Fitted to a reducer's output shaft, this gear drives a 76-tooth spur wheel of module 6 and 20° pressure angle, 50 mm wide, at a centre distance of 309 mm. The shaft is 65 mm in diameter with a key 18 by 11 mm, and it ends in an M16 thread for a clamping screw and washer. Torque is 990 N m in normal work and up to 1,930 N m when the drive slips. It turns at less than 5 rpm in both directions, greased by hand, in a dusty welding hall. A fitter must be able to slide it off without a press. Output: 60 a year.

Centre distance and module leave no choice of teeth: 2 × 309 / 6 − 76 = 27. That gives a pitch radius of 81 mm and a tooth force of 12.2 kN, or 23.8 kN at the peak. Over the wheel's 50 mm width the root sees about 230 MPa at worst.

At this speed grease hardly forms a film, so the flanks have to be hard. I take 42CrMo4, turn and hob it, and induction harden the teeth. The bore is ground afterwards.

The face is 60 mm wide, 5 mm more than the wheel on each side, so small errors in setting do not shorten the contact. The length also serves the key: with some 52 mm of key standing 4 mm into the hub, pressure is 146 MPa in normal work and 285 MPa at the peak. Bore edges have 1 mm chamfers for sliding it on.

The model, in FreeCAD:

```python
"""Drive pinion."""

import FreeCAD as App
import Part
from FreeCAD import Vector
from math import acos, atan2, cos, degrees, hypot, pi, radians, sin, tan

LEAD = 1  # lead-in chamfer of bores, spigots and shaft ends


def polar(r, angle):
    return Vector(r * cos(radians(angle)), r * sin(radians(angle)), 0)


BACKLASH = 0.12  # off each wheel; a mesh has twice that
BULL_M = 6
DRIVE_N = 27
DRIVE_W, DRIVE_BORE, DRIVE_KEY = 60, 65, (18, 11, 7, 4.4)


def keyway(d, key, z0, z1):
    return Part.makeBox(d / 2 + key[3], key[0], z1 - z0, Vector(0, -key[0] / 2, z0))


def spline(points):
    curve = Part.BSplineCurve()
    curve.interpolate(points)
    return curve.toShape()


def gear(module, teeth):
    """A hobbed 20 degree wheel with a tooth on +x: involute flanks, and the fillets that the hob's corners leave."""
    pressure, pitch, corner = radians(20), module * teeth / 2, 0.2 * module
    base, root, tip = pitch * cos(pressure), pitch - 1.25 * module, pitch + module
    deep, half_tooth = pitch - root - corner, (pi * module / 2 - BACKLASH) / 2

    def involute(r):
        return tan(acos(base / r)) - acos(base / r)

    def flank_at(r):
        return r, degrees(half_tooth / pitch + involute(pitch) - involute(r))

    def fillet_at(lean):
        roll = deep * tan(lean)
        x, y = pitch - deep - corner * cos(lean), roll + corner * sin(lean)
        return hypot(x, y), degrees((half_tooth + deep * tan(pressure) + corner / cos(pressure) + roll) / pitch - atan2(y, x))

    side = [fillet_at(radians(lean)) for lean in (0, 22, 40, 54, 64, 70)]
    start = side[-1][0]
    side += [flank_at(start + (tip - start) * f) for f in (0.12, 0.3, 0.52, 0.76, 1)]
    edges = []
    for k in range(teeth):
        mid, after = 360 * k / teeth, 360 * (k + 1) / teeth
        up = [polar(r, mid - half) for r, half in side]
        down = [polar(r, mid + half) for r, half in side[::-1]]
        edges += [spline(up), Part.Arc(up[-1], polar(tip, mid), down[0]).toShape(), spline(down)]
        edges.append(Part.Arc(down[-1], polar(root, (mid + after) / 2), polar(root, after - side[0][1])).toShape())
    return Part.Face(Part.Wire(edges))


def chamfered_bore(d, z0, z1):
    return [(d / 2 + LEAD, z0), (d / 2, z0 + LEAD), (d / 2, z1 - LEAD), (d / 2 + LEAD, z1)]


def bore(d, z0, z1):
    corners = [(0, z0), *chamfered_bore(d, z0, z1), (0, z1), (0, z0)]
    profile = Part.Face(Part.makePolygon([Vector(x, 0, z) for x, z in corners]))
    return profile.revolve(Vector(0, 0, 0), Vector(0, 0, 1), 360)


pinion = gear(BULL_M, DRIVE_N).extrude(Vector(0, 0, DRIVE_W))
pinion = pinion.cut(bore(DRIVE_BORE, 0, DRIVE_W))
pinion = pinion.cut(keyway(DRIVE_BORE, DRIVE_KEY, 0, DRIVE_W))

result = pinion
Part.show(result)
```
